Outer cover for a robot's sprung wheel, 1,200 a year. It keeps stones out of the spokes and the soft drum's edge round. Measure from the wheel's axis and mid-plane, outward.
- The drum's edge lies at 23 mm; it is 101.8 mm inside and 104.6 mm outside.
- Six posts on a 37 mm radius, the first at 30°, end at 11.5 mm. A 2.9 mm tapping screw comes through each from the inner side, with its tip at 23 mm.
- The hub's end carries a 16 mm cap and a screw head 7 mm wide, up to 18.2 mm out. In a rear wheel a bush collar 20 mm wide lies under the cap, from 11.5 to 12.5 mm out. On a landing they move up to 21 mm sideways within the wheel.
- That M4 screw, head and all, must go in and out with the cover on.
- Nothing beyond 45 mm. Thrown onto concrete, used wet and muddy.

At 1,200 a year a mould pays, and PA6 is tough enough for knocks on concrete. I keep the wall near 1.6 mm and make the face a shallow dome of 212 mm radius, which is stiffer than a flat disc and lets the wheel slide off obstacles. It stands 33.5 mm out.

A skirt 100.6 mm across reaches 3 mm into the drum, with 0.6 mm of play a side for the scatter of two mouldings. The rim then meets the drum's edge flush.

Six hollow posts, 5.4 mm wide at their ends, run from the dome down to the wheel's own posts. Their holes taper from 2.4 mm, and each screw reaches 11.5 mm into them, about 9 mm of it with full thread. They stand at least 34 mm from the axis, while the sprung hub cap reaches 29 mm and a rear wheel's bush collar 31 mm.

The centre hole is 7.5 mm, so the wheel's screw passes with its head. A fine ring groove marks the face. Posts and holes have 0.6° of draft.

CAD program (FreeCAD, mm):

```python
"""Wheel cover."""

import math
import FreeCAD as App
import Part
from FreeCAD import Vector

WHEEL_R, DRUM_HALF, DRUM_WALL = 52.5, 23, 1.8
GROOVE_HALF = 3.5
SPOKE_PAIRS = 6
SPOKE_HALF = 11.5
WHEEL_SCREWS = 6
WHEEL_SCREW_R = 37
DOME_TOP, DOME_R, RIM_ROUND, COVER_WALL = 33.6, 212, 5, 1.6
SEAM_DEPTH = 0.45
SEAM_R, CENTRE_HOLE, EYE_FLOOR, EYE_HOLE = 30.5, 12.5, 30.4, 7.5
DRAFT = math.tan(math.radians(0.6))
LEAD = 0.4  # lead-in chamfer of the skirt

POST_TURN = 180 / SPOKE_PAIRS  # a screw post stands within each pair of spokes


def dome_z(r, inset=0):
    return DOME_TOP - DOME_R + math.sqrt((DOME_R - inset) ** 2 - r ** 2)


DRUM_EDGE = WHEEL_R - DRAFT * (DRUM_HALF - GROOVE_HALF)
SKIRT_PLAY, SKIRT_T, SKIRT_H = 0.4, 1.1, 3  # the play takes up the scatter of two mouldings
SKIRT_R, EYE_Z = WHEEL_R - DRUM_WALL - SKIRT_PLAY, EYE_FLOOR - COVER_WALL


def skirt():
    """The pilot of a cover in the drum, from the inside of its wall round to its outer edge."""
    points = [(SKIRT_R - SKIRT_T, DRUM_HALF + 1), (SKIRT_R - SKIRT_T + 0.1, DRUM_HALF - SKIRT_H), (SKIRT_R - LEAD, DRUM_HALF - SKIRT_H), (SKIRT_R - 0.03, DRUM_HALF - SKIRT_H + LEAD),
              (SKIRT_R, DRUM_HALF), (DRUM_EDGE, DRUM_HALF)]
    return [Vector(r, 0, z) for r, z in points]


def seam(r, z):
    """The section of a fine groove in a face that looks up."""
    points = [Vector(r + x, 0, z + up - SEAM_DEPTH) for x, up in ((-0.2, 0), (0.2, 0), (0.5, 1), (-0.5, 1))]
    return Part.Face(Part.makePolygon(points + points[:1]))


def dome_arc(r1, r2, inset=0):
    """An arc of the dome's section between two radii."""
    return Part.Arc(*[Vector(r, 0, dome_z(r, inset)) for r in (r1, (r1 + r2) / 2, r2)]).toShape()


def radius_arc(start, end, radius):
    """An arc in the XZ plane that bulges to the left of the way from start to end."""
    chord = end - start
    sagitta = radius - math.sqrt(radius ** 2 - (chord.Length / 2) ** 2)
    left = Vector(-chord.z, 0, chord.x).normalize()
    return Part.Arc(start, (start + end) * 0.5 + left * sagitta, end).toShape()


def revolve(section):
    """The solid of a section turned about Z, with every face looking outwards."""
    faces = section.revolve(Vector(0, 0, 0), Vector(0, 0, 1), 360).Faces
    shell = Part.makeShell(faces)
    if shell.Volume < 0:
        for face in faces:
            face.reverse()
        shell = Part.makeShell(faces)
    solid = Part.makeSolid(shell)
    if solid.Volume < 0:
        solid.reverse()
    return solid


def make_wheel_cover():
    eye, knee = CENTRE_HOLE / 2, DRUM_EDGE - RIM_ROUND
    rim = skirt()
    eye_points = [(eye + 0.1, dome_z(eye + 0.1)), (eye, EYE_FLOOR), (EYE_HOLE / 2 + 0.02, EYE_FLOOR), (EYE_HOLE / 2, EYE_Z), (eye + 1.2, EYE_Z), (eye + 1.3, dome_z(eye + 1.3, COVER_WALL))]
    edges = Part.makePolygon(rim).Edges
    edges.append(Part.Arc(rim[-1], Vector(knee + RIM_ROUND * 0.72, 0, DRUM_HALF + RIM_ROUND * 0.68), Vector(knee, 0, dome_z(knee))).toShape())
    edges.append(dome_arc(knee, eye + 0.1))
    edges += Part.makePolygon([Vector(r, 0, z) for r, z in eye_points]).Edges
    edges.append(dome_arc(eye + 1.3, knee - 0.5, COVER_WALL))
    edges.append(radius_arc(Vector(knee - 0.5, 0, dome_z(knee - 0.5, COVER_WALL)), rim[0], 2.6))
    section = Part.Face(Part.Wire(edges)).cut(seam(SEAM_R, dome_z(SEAM_R)))
    cover = revolve(section.Faces[0])

    reach = dome_z(WHEEL_SCREW_R, COVER_WALL / 2) - SPOKE_HALF
    posts, holes = [], []
    for i in range(WHEEL_SCREWS):
        turn = math.radians(POST_TURN + i * 360 / WHEEL_SCREWS)
        foot = Vector(WHEEL_SCREW_R * math.cos(turn), WHEEL_SCREW_R * math.sin(turn), SPOKE_HALF)
        posts.append(Part.makeCone(2.7, 2.7 + DRAFT * reach, reach, foot))
        holes.append(Part.makeCone(1.2, 1.2 - DRAFT * reach, reach - 1, foot))
    return cover.multiFuse(posts).cut(holes).removeSplitter()


result = make_wheel_cover()
Part.show(result)
```
